- Closes the back of a benchtop laser marker and carries its mains side. It is wired on the open chassis before the housing comes down.
- Datum: the housing's left outer face and the bench, seen from inside; x right, z up.
- Chassis: M3 threads in the floor plate's edge at x 60, 145, 230, z 13.
- Housing: inside 1.5 to 288.5 wide, up to z 342; M4 screws from behind at x 13 and 277, z 70, 190, 310.
- Laser fins blow out here: 17 grooves, 7 x 16, pitch 10, middle x 133, z 152. Their air shroud takes M4 at x 73 and 193, z 171.
- Carries a C14 inlet (27.5 x 47.5, screws 40 apart), 22 mm key switch, four 12 mm fuse holders with flats, USB socket, relay (M4, 114 apart), 0.42 kg supply (M3, 78 apart) and the protective earth stud, M4.
- 200 a year.

The earth stud decides the surface: its washer must bite bare metal. Galvanised DX51D needs no paint, so the panel is laser cut and left as it is.

It is a flat sheet of 278 x 332 x 1.5 mm, from x 6 to 284 and z 8 to 340, so the housing passes round it with 4.5 mm a side. The lower edge leaves 3.3 mm of metal under the three foot holes.

The six housing points are 5.4 mm holes for press-in M4 nuts, because nobody can hold a nut inside once the housing is on. The fins get 17 slots of 7 x 18, 1 mm taller than the grooves at either end, with 3 mm webs between them.

The fuse holes have a flat and the key hole a notch, so neither part turns when it is operated. The inlet and fuses sit low, the supply, key and relay higher up.

CAD program (CadQuery, mm):

```python
"""Rear panel. Seen from inside, drawn flat: x is the brief's x, y is its height z, and the inner face lies on z = 0. It stands on the chassis, so that its wiring is finished before the housing comes down behind it"""

import cadquery as cq

WIDTH, HEIGHT = 290, 345
SHEET = 1.5  # thickness of the panel, and of the housing's walls
TOP_T = 3
REAR_SCREWS = [(x, z) for x in (13, WIDTH - 13) for z in (70, 190, 310)]
PLATE = 6
FOOT_H = 10
FLOOR_Z = FOOT_H + PLATE
MECH_Z = 100
POST_L = MECH_Z - PLATE - FLOOR_Z
LASER_AT = (WIDTH / 2, 345)
LASER_SIZE = (210, 170, 66)
FIN_X, FIN_COUNT, FIN_PITCH, FIN_GROOVE, FIN_H = LASER_AT[0] - 12, 17, 10, 7, 16
LASER_TOP = FLOOR_Z + POST_L + LASER_SIZE[2]
SHROUD_SCREWS = [(FIN_X + u * 60, LASER_TOP + 11) for u in (-1, 1)]
PANEL_INSET, PANEL_Z, PANEL_FEET = 6, (8, HEIGHT - TOP_T - 2), (60, 145, 230)
SUPPLY_15 = {"at": (86, 289), "holes": [(-39, 0), (39, 0)]}
RELAY_AT = (246, 256)
RELAY_P = 114
RELAY_SCREWS = [(RELAY_AT[0], RELAY_AT[1] + v * RELAY_P / 2) for v in (-1, 1)]
INLET_AT, KEY_AT, USB_AT, BOND_AT = (236, 62), (200, 296), (60, 205), (186, 84)
FUSES = {"Laser": 6.3, "Drive": 4, "Mirror": 5, "Control": 2}  # amps
FUSE_AT = (164, 60)
FUSE_PITCH = 24
FUSE_THREAD = 12
FUSE_FLAT = 5.4
FUSE_HOLES = [(FUSE_AT[0] - k * FUSE_PITCH, FUSE_AT[1]) for k in range(len(FUSES))]
INLET_P = 40
USB_P = 29
CLEAR = {2: 2.4, 3: 3.4, 4: 4.5, 5: 5.5}
CLINCH = {3: (4.2, 6.3, 1.5), 4: (5.4, 7.9, 2)}  # hole, body, height


def about(at, offsets):
    return [(at[0] + u, at[1] + v) for u, v in offsets]


def rounded(points, width, height, r):
    """Rectangles with rounded corners, centred on the points, as thick as the panel."""
    return (
        cq.Workplane("XY")
        .pushPoints(points)
        .rect(width, height)
        .extrude(-SHEET)
        .edges("|Z")
        .fillet(r)
    )


def fuse_neck(play):
    """A fuse holder's threaded neck, with the flat that keeps it from turning."""
    flat = (
        cq.Workplane("XY")
        .moveTo(-FUSE_THREAD, -FUSE_THREAD)
        .rect(2 * FUSE_THREAD, FUSE_THREAD - FUSE_FLAT - play, centered=False)
        .extrude(-SHEET)
    )
    return cq.Workplane("XY").circle(FUSE_THREAD / 2 + play).extrude(-SHEET).cut(flat)


panel_centre = (WIDTH / 2, sum(PANEL_Z) / 2)
fins = [(FIN_X + (k - (FIN_COUNT - 1) / 2) * FIN_PITCH, LASER_TOP - FIN_H / 2) for k in range(FIN_COUNT)]
key_notch = (
    cq.Workplane("XY")
    .pushPoints([KEY_AT])
    .rect(3.4, 2 * 13)
    .extrude(-SHEET)
    .intersect(
        cq.Workplane("XY")
        .moveTo(KEY_AT[0] - 3.4, KEY_AT[1])
        .rect(2 * 3.4, 13, centered=False)
        .extrude(-SHEET)
    )
)

panel = (
    rounded([panel_centre], WIDTH - 2 * PANEL_INSET, PANEL_Z[1] - PANEL_Z[0], 3)
    .pushPoints(REAR_SCREWS)
    .hole(CLINCH[4][0])
    .pushPoints([*SHROUD_SCREWS, *RELAY_SCREWS, BOND_AT])
    .hole(CLEAR[4])
    .pushPoints(about(SUPPLY_15["at"], SUPPLY_15["holes"]) + [(x, FOOT_H + PLATE / 2) for x in PANEL_FEET])
    .hole(CLEAR[3])
    .cut(rounded(fins, FIN_GROOVE, FIN_H + 2, 1))  # the air leaves the laser's fins here
    .cut(rounded([INLET_AT], 27.5, 47.5, 2))  # IEC 60320 C14
    .pushPoints(about(INLET_AT, [(-INLET_P / 2, 0), (INLET_P / 2, 0)]))
    .hole(CLEAR[3])
    .pushPoints([KEY_AT])
    .hole(22.5)  # IEC 60947-5-1, 22 mm with notch
    .cut(key_notch)
    .cut(rounded([USB_AT], 13, 12, 1))  # USB type B
    .pushPoints(about(USB_AT, [(-USB_P / 2, 0), (USB_P / 2, 0)]))
    .hole(CLEAR[3])
)
for x, y in FUSE_HOLES:
    panel = panel.cut(fuse_neck(0.15).translate((x, y, 0)))

result = panel
```
